Needed: the cover of a cast aluminium box that holds a robot's resolver electronics.

- Box rim: 204 × 150 mm outside, about 6 mm wide along the sides, with M5 threads at (±93, ±66) from its centre.
- Between rim and cover lies a foam gasket of the same outline, 2.4 mm thick when free. Steel washers in its holes, Ø12 and 1.6 mm thick, set how far it is squeezed.
- Screws are M5 × 16, and at least 8 mm of thread must engage.
- IP65 in abrasive dust, 0 to 55 °C. Fitters open it to replace the board.
- Nothing is mounted on it, and nothing limits its height.
- 400 a year.

A flat sheet is enough, since the washers already stop the squeeze at 1.6 mm and the gasket needs no groove. The outline follows the rim, 204 × 150 mm with 11 mm corners, so no edge stands out to catch cables. Four 5.5 mm holes give the M5 screws some play.

Thickness is the real choice. At 3 mm the M5 × 16 screws keep 16 − 3 − 1.6 = 11.4 mm in the box. The longest span between screws is 186 mm, and the sheet must press the foam there too. That is to be tested with the IP65 check.

Aluminium 5052 matches the box, so the two expand alike and do not corrode each other. The blank is laser-cut, tumbled to break its edges and powder-coated.

The part in CadQuery (millimetres):

```python
"""Box lid."""

import cadquery as cq


def corners(x, y):
    return [(a * x, b * y) for a, b in ((-1, -1), (1, -1), (1, 1), (-1, 1))]


CLEAR = {3: 3.4, 4: 4.5, 5: 5.5, 6: 6.6, 8: 9, 10: 11, 12: 13.5, 16: 17.5, 20: 22, 24: 26}
BOX = (204, 150, 88)
LID_THICK = 3
LID_SCREWS = corners(93, 66)

result = (
    cq.Workplane("XY")
    .box(BOX[0], BOX[1], LID_THICK, centered=(True, True, False))
    .edges("|Z")
    .fillet(11)
    .faces(">Z")
    .workplane(origin=(0, 0, LID_THICK))
    .pushPoints(LID_SCREWS)
    .hole(CLEAR[5])
)
```
